One upright shaft turns eight brush rotors together; we build 60 machines a year. All brushes must stand on the same turn of their windings, and the turns are 1.26° apart.

Heights are from the bed plate's top. Ball bearings of 20 mm bore sit at −8 to 6 and 1,335 to 1,349. Two collars bored 20.05 mm, held by set screws, bear on their inner rings and keep the shaft at its height: one above the lower bearing, at 6 to 16, and one below the upper, at 1,325 to 1,335. The rotors have bores of 20.05 mm and are held by 6 mm cross pins, the first at height 195 and then every 160 mm. A gear wheel, also bored 20.05 mm, is pinned at 1,375. A bronze bush runs on the shaft at 1,384 to 1,392, and two switch cams are clamped above it, up to 1,428. Fixed bushes of 20.5 mm bore surround the shaft at each deck.

Decks and rotors are lowered over the standing shaft one by one. Each rotor drags with about 0.74 N m. If one jams, the drive puts 12 N m through the shaft. It turns through 330° at about 2 rpm, in dry air.

Decks and rotors are threaded on from above, so the shaft keeps one diameter, 20 mm, from end to end; a shoulder would stop the next rotor. It is C45 steel bar, turned and then ground, because bearings, bush and hubs all fit the same surface. A 1.5 mm chamfer at each end leads the bores on.

Twist matters more than strength here. With 0.74 N m taken off at each rotor, the lowest lags the highest by 160 × 740 × 28/(80,000 × 15,700) = 0.0026 rad, or 0.15°. That is an eighth of a turn's spacing. A 12 mm shaft would lag by nearly the whole spacing.

Nine 6 mm holes take the pins. They are all drilled in one line, so the shaft itself aligns the rotors. At 12 N m the stress across a hole is about 12,000/(1,571 − 400) = 10 MPa, before the local peak at its edge.

It is 1,445 mm long, from 3 mm below the lower bearing to nearly 6 mm above the upper cam.

CAD program (CadQuery, mm):

```python
"""Shaft. The pin holes of all rotors and of the gear wheel are drilled in one line.
Its lower end is z = 0, 11 mm below the bed plate's top."""

import cadquery as cq

BEARING_W = 14
PLATE = 5  # the top plate's thickness
FOOT_H = 80
BED_H = 35
BED_Z = FOOT_H + BED_H
DECKS = 8
DECK_PITCH = 160
SHORT_POST = 50
DECK_Z = BED_Z + SHORT_POST
TOP_Z = DECK_Z + DECKS * DECK_PITCH
SHAFT_D = 20
SHAFT_L = 1445
SHAFT_LEAD = 1.5
HOUSING_T = 6
HOUSING_LIP = 3
SHAFT_Z = BED_Z + HOUSING_T - BEARING_W - HOUSING_LIP
RADIATOR_Z = 122
RADIATOR_SEAT = 10
HUB_PIN_Z = 13
WHEEL_Z = TOP_Z + PLATE + 21
PIN_D = 6
PIN_Z = 19
SHAFT_PINS = [*[DECK_Z + k * DECK_PITCH + RADIATOR_Z + RADIATOR_SEAT + HUB_PIN_Z for k in range(DECKS)], WHEEL_Z + PIN_Z]


pin_holes = (
    cq.Workplane("XZ")
    .pushPoints([(0, z - SHAFT_Z) for z in SHAFT_PINS])
    .circle(PIN_D / 2)
    .extrude(SHAFT_D, both=True)
)

shaft = (
    cq.Workplane("XY")
    .circle(SHAFT_D / 2)
    .extrude(SHAFT_L)
    .edges("%CIRCLE")
    .chamfer(SHAFT_LEAD)
    .cut(pin_holes)
)

result = shaft
```
